Braking energy from a motor drive is turned into heat here: 60 ohm within 10%, at 780 V, with pulses of 5.6 kJ in about half a second every 40 s. It lies on a ceramic tube of 28 outside diameter and ends on two stainless steel bands, each 8 wide and 0.8 thick, centred 123 to each side of the tube's middle. Cement will be poured over it and must get between the turns; 2,000 are needed a year.

The pulse decides the wire, because in half a second little heat leaves it. In 0.6 mm nichrome at 3.86 ohm/m, 15.6 m gives 60.2 ohm and about 37 g. The rise is 5,600 / (0.037 x 450) = about 340 K. A 0.5 mm wire would rise about 700 K. A 0.7 mm wire would need some 235 turns and leave 0.3 mm between them, too little for cement.

The wire is coiled in one layer at 1.36 mm pitch, which leaves 0.76 mm gaps. Neighbouring turns differ by only 780 / 173 = 4.5 V.

At each end the wire climbs the 0.8 mm step onto the band and runs half a turn to the band's middle line, where it can be welded.

The part in FreeCAD (millimetres):

```python
"""Resistor winding."""

import math

import FreeCAD as App
import Part
from FreeCAD import Vector

CORE_D = 28
WIRE = 0.6
TURNS = 171
BAND_T = 0.8
BAND_SPAN = 246
TAIL_RISE = 5.5  # from its weld on the band's middle line, the wire runs this far inward in half a turn
WIRE_R = (CORE_D + WIRE) / 2
WIRE_PITCH = (BAND_SPAN - 2 * TAIL_RISE) / (TURNS + 1.5)
WIRE_END = [(180, WIRE_R + BAND_T, 2 * TAIL_RISE), (180, WIRE_R + BAND_T / 2, WIRE_PITCH)]  # degrees, radius, pitch: on the band, then down to the core
WIRE_START = Vector(0, WIRE_R + BAND_T, -BAND_SPAN / 2)


def wire_turns():
    """The wire's centre line, from band to band, as nine points on each turn."""
    turns, here, angle = [], WIRE_START, 90
    for arc, r, pitch in WIRE_END + TURNS * [(360, WIRE_R, WIRE_PITCH)] + [(180, WIRE_R, WIRE_PITCH)] + WIRE_END[::-1]:
        a = math.radians(angle)
        centre = here - Vector(r * math.cos(a), r * math.sin(a), 0)
        points = [here]
        for i in range(1, 9):
            a = math.radians(angle + arc * i / 8)
            points.append(centre + Vector(r * math.cos(a), r * math.sin(a), pitch * arc / 360 * i / 8))
        turns.append(points)
        here, angle = points[-1], angle + arc
    return turns


def wound(profile, turns):
    """A section swept along the wire; its x points away from the core."""
    along = turns[0].tangentAt(turns[0].FirstParameter)
    start = App.Placement(WIRE_START, App.Rotation(Vector(0, 1, 0), Vector(), along, "ZXY"))
    section = profile.transformed(start.toMatrix())
    return Part.Wire(turns).makePipeShell([section], True, True)


quarters = [Part.Arc(*points[k:k + 3]).toShape() for points in wire_turns() for k in (0, 2, 4, 6)]

result = wound(Part.Wire(Part.makeCircle(WIRE / 2)), quarters)
Part.show(result)
```
